Needed: a cover for the elbow motor of a painting robot, which sits in an open barrel at the end of a hollow arm. Measure from the motor's axis and the arm's flat joint face.

- The barrel's face is a ring, 176 mm inside and 203 outside. A 96 mm wide face continues 228 mm down the arm, with a 56 mm wide cable window that ends 198 mm from the axis.
- The only threads are four M6, 39 mm either side of the arm's centreline, 122 and 210 mm from the axis.
- A soft sponge gasket lies between, 3 mm thick when free and 2 when fitted, with hard spacers at the screws.
- The motor ends 1 mm below the face. A cable clamp on it stands 34 mm above the face.
- Air inside at up to 25 mbar; paint mist outside.
- Opened for cable work.
- 300 a year.

All four screws are at one end, so the cap must hold its far rim down by its own stiffness, 223 mm beyond the nearest pair. Pressure on the round part is only 81 N (2,500 Pa on 203 mm diameter). The gasket pushes harder: squeezed by a third, sponge gives up to about 0.1 N/mm², or 370 N on the 6 mm wide rim (π × 197 × 6 mm²). Together that is some 450 N, 122 mm from the nearest screws. A deep, ribless shell can carry that: between the flutes it is a channel with a second moment of about 190,000 mm⁴, and bends some 0.05 mm at the far rim, against the gasket's 1 mm of squeeze. A flat 6 mm plate, a hundred times less stiff, would lift.

I sand cast it in A356 with 6 mm walls, which are 5 mm round the flutes and up to 8 on the bevel and slopes. The outline is a keyhole: a 203 mm disc over the motor and a 96 mm wide tail over the window. Its top stands 51 mm above the arm's face, which leaves 45 mm inside for the 34 mm clamp.

The disc's edge is bevelled by 22 mm, and the tail slopes down to its end. Flutes in the tail's sides lead to 8 mm lugs, so M6 × 20 screws suffice and a straight key fits. The joint face, holes and screw seats are the only machining.

The model, in build123d:

```python
"""Elbow cap, drawn where it sits on the arm.

The motor's axis runs along y at x = 0, z = 850; the arm's joint face is at y = 155, and the tail points to -z.
"""

import math
from functools import cache
from typing import NamedTuple
from build123d import *

WAYS = {"+X": Vector(1, 0, 0), "-X": Vector(-1, 0, 0), "+Y": Vector(0, 1, 0), "-Y": Vector(0, -1, 0), "+Z": Vector(0, 0, 1), "-Z": Vector(0, 0, -1)}
PITCH = {3: 0.5, 4: 0.7, 5: 0.8, 6: 1, 8: 1.25, 10: 1.5, 12: 1.75, 16: 2, 20: 2.5, 25: 1.5}
CLEAR = {3: 3.4, 4: 4.5, 5: 5.5, 6: 6.6, 8: 9, 10: 11, 12: 13.5, 16: 17.5, 20: 22}  # ISO 273, medium


class Holes(NamedTuple):
    """Drilled holes in the face at level that looks along way. kind: through, pointed, flat, reamed, tapped or tapped through."""
    name: str
    way: str
    level: float
    at: list
    d: float
    depth: float
    kind: str = "through"
    frame: Location = Location()


class Seat(NamedTuple):
    """A round recess; one that locates something has a lead-in."""
    name: str
    way: str
    level: float
    at: tuple
    d: float
    depth: float
    lead: float = 0.8
    frame: Location = Location()


class Flat(NamedTuple):
    """A machined face: inside the corners, all is cleared from level up to over above it."""
    name: str
    way: str
    level: float
    corners: list
    over: float = 6
    frame: Location = Location()


def polar(radius, angle, about=(0, 0)):
    return about[0] + radius * math.cos(math.radians(angle)), about[1] + radius * math.sin(math.radians(angle))


def grid(us, vs):
    return [(u, v) for u in us for v in vs]


def disc(d, about=(0, 0)):
    return [(*about, d / 2)]


def oblong(u0, u1, v0, v1, r):
    return [(u1 - r, v0 + r, r), (u1 - r, v1 - r, r), (u0 + r, v1 - r, r), (u0 + r, v0 + r, r)]


def grown(corners, by):
    return [(u, v, r + by) for u, v, r in corners]


LOWER_ARM = 850
TOWARD = {"+X": Rot(0, 90, 0), "-X": Rot(0, -90, 0), "+Y": Rot(-90, 0, 0), "-Y": Rot(90, 0, 0), "+Z": Rot(0, 0, 0), "-Z": Rot(180, 0, 0)}
STOCK = 3  # on cast faces that are machined
DRAFT = math.tan(math.radians(1.2))
COVER_WALL = 6
FOAM_GAP = 2
SPOT = 2  # depth of a spot face


def cover_cuts(way, back, level, corners, at, flange):
    """The joint face, screw holes and spot faces of a cover whose outside looks along way."""
    sign = 1 if way[0] == "+" else -1
    return {"face": Flat("joint face", back, level, grown(corners, 60)),
            "bolts": Holes("cover screws", back, level, at, CLEAR[6], flange + SPOT),
            "spots": Holes("spot faces", way, level + sign * (flange + 2 * SPOT), at, 14, 2 * SPOT, "flat")}


HEAD_AT, HEAD_D, HEAD_Y = (0, LOWER_ARM), 208, (-32, 155)
CAP_D, CAP_END, CAP_BEVEL, TAIL_HALF, TAIL_Z, TAIL_SLOPE = 203, 206, 22, 48, 622, 70
CAP_SCREWS = grid((-39, 39), (640, 728))
CAP_CUTS = cover_cuts("+Y", "-Y", HEAD_Y[1] + FOAM_GAP, disc(HEAD_D, HEAD_AT) + disc(2 * TAIL_HALF, (0, TAIL_Z + 30)), CAP_SCREWS, 8)


def level(axis, at):
    """The sketch plane across an axis; its coordinates are the other two, in their order."""
    return {"X": Plane.YZ.offset(at), "Y": Plane.XZ.offset(-at), "Z": Plane.XY.offset(at)}[axis[-1]]


def spot(axis, at, point):
    return level(axis, at).from_local_coords((*point[:2], 0))


def arcs(corners):
    """Start, middle and end of the arc at each corner (u, v, radius), anticlockwise; a negative radius is a hollow corner."""
    normals = []
    for (u0, v0, r0), (u1, v1, r1) in zip(corners, corners[1:] + corners[:1]):
        normals.append(math.degrees(math.atan2(v1 - v0, u1 - u0) - math.acos((r0 - r1) / math.hypot(u1 - u0, v1 - v0))))
    found = []
    for k, (u, v, r) in enumerate(corners):
        sweep = (normals[k] - normals[k - 1]) % 360 - (360 if r < 0 else 0)
        found.append([polar(r, normals[k - 1] + sweep * part, (u, v)) for part in (0, 0.5, 1)])
    return found


def sketch(axis, at, corners):
    """A face of arcs and their tangents."""
    if len(corners) == 1:
        edges = [Edge.make_circle(corners[0][2], Plane((*corners[0][:2], 0)))]
    else:
        bends, edges = arcs(corners), []
        for bend, following in zip(bends, bends[1:] + bends[:1]):
            edges += [Edge.make_three_point_arc(*bend), Edge.make_line(bend[2], following[0])]
    return level(axis, at) * Face(Wire(edges))


def blend(axis, rows, mode=Mode.ADD, ruled=True):
    loft([sketch(axis, at, corners) for at, corners in rows], ruled=ruled, mode=mode)


def drafted(axis, start, end, corners, mode=Mode.ADD):
    """A prism that narrows toward its end, or a cut that widens."""
    change = abs(end - start) * DRAFT * (1 if mode == Mode.SUBTRACT else -1)
    blend(axis, [(start, corners), (end, grown(corners, change))], mode)


def spun(points):
    """A solid round z through points (radius, z)."""
    return Solid.revolve(Face(Wire.make_polygon([(r, 0, z) for r, z in points])), 360, Axis.Z)


def places(cut, rise=0):
    """Where each hole's mouth lies, with z out of the metal."""
    return [cut.frame * Pos(spot(cut.way, cut.level, at)) * TOWARD[cut.way] * Pos(0, 0, rise) for at in (cut.at if isinstance(cut, Holes) else [cut.at])]


def drilled_depth(cut):
    """How deep the drill's full diameter goes ahead of a tap or reamer."""
    return cut.depth + {"tapped": 2 * PITCH.get(cut.d, 0), "reamed": 1}.get(cut.kind, 0)


def machine(*cuts):
    """Cuts faces, seats and holes into the part in hand."""
    tools = []
    for cut in cuts:
        if isinstance(cut, Flat):
            tools += [cut.frame * Solid.extrude(sketch(cut.way, cut.level, cut.corners), WAYS[cut.way] * cut.over)]
        else:
            r = cut.d / 2
            if isinstance(cut, Seat):
                side = [(r + cut.lead, STOCK), (r + cut.lead, 0), (r, -cut.lead), (r, -cut.depth)] if cut.lead else [(r, STOCK), (r, -cut.depth)]
            else:
                side = [(r, 0), (r, -cut.depth)]
                if cut.kind in ("tapped", "reamed"):
                    core = r - (PITCH[cut.d] / 2 if cut.kind == "tapped" else 0.1)
                    side += [(core, -cut.depth), (core, -drilled_depth(cut))]
            point_depth = r / math.tan(math.radians(59)) if isinstance(cut, Holes) and cut.kind == "pointed" else 0
            tool = spun([(0, side[0][1]), *side, (0, side[-1][1] - point_depth)])
            tools += [place * tool for place in places(cut)]
    if tools:
        add(tools, mode=Mode.SUBTRACT)


def edges_at(builder, axis, *levels):
    """The edges that lie wholly at one of the levels."""
    k = "XYZ".index(axis)
    return [e for e in builder.edges() if any(all(abs(tuple(e @ t)[k] - at) < 0.01 for t in (0, 0.3, 1)) for at in levels)]


def flute(at, angle, r):
    """The recess round a cover screw, open toward angle."""
    return [(*polar(r - 8, angle, at), r), (*polar(r + 30, angle, at), r + 6)]


@cache
def cap_body(wall=0):
    face, top = HEAD_Y[1] + FOAM_GAP, CAP_END - wall
    start, r = face - STOCK - bool(wall), CAP_D / 2 - wall
    with BuildPart() as tail:
        blend("Y", [(at, oblong(wall + lean - TAIL_HALF, TAIL_HALF - wall - lean, TAIL_Z + wall + back, LOWER_ARM - lean, 10))
                    for at, lean, back in ((start, 0, 0), (face + 12 - wall, 0.4, 0.4), (top - 2, 9, TAIL_SLOPE - 6), (top, 12, TAIL_SLOPE))])
    with BuildPart() as body:
        blend("Y", [(start, [(*HEAD_AT, r)]), (top - 32, [(*HEAD_AT, r - 0.6)]), (top, [(*HEAD_AT, r - CAP_BEVEL)])])
        fillet(edges_at(body, "Y", top - 32, top), 5)
        add(tail.part)
        for at in CAP_SCREWS:
            drafted("Y", start - 2 if wall else face + 8 + SPOT, CAP_END + 2, grown(flute(at, 0 if at[0] > 0 else 180, 10), wall * 0.8), Mode.SUBTRACT)
    return body.part


skin = cap_body()
room = cap_body(COVER_WALL)
cuts = CAP_CUTS

with BuildPart() as piece:
    add(skin)
    if room:
        add(room, mode=Mode.SUBTRACT)
    machine(*cuts.values())

result = piece.part
```
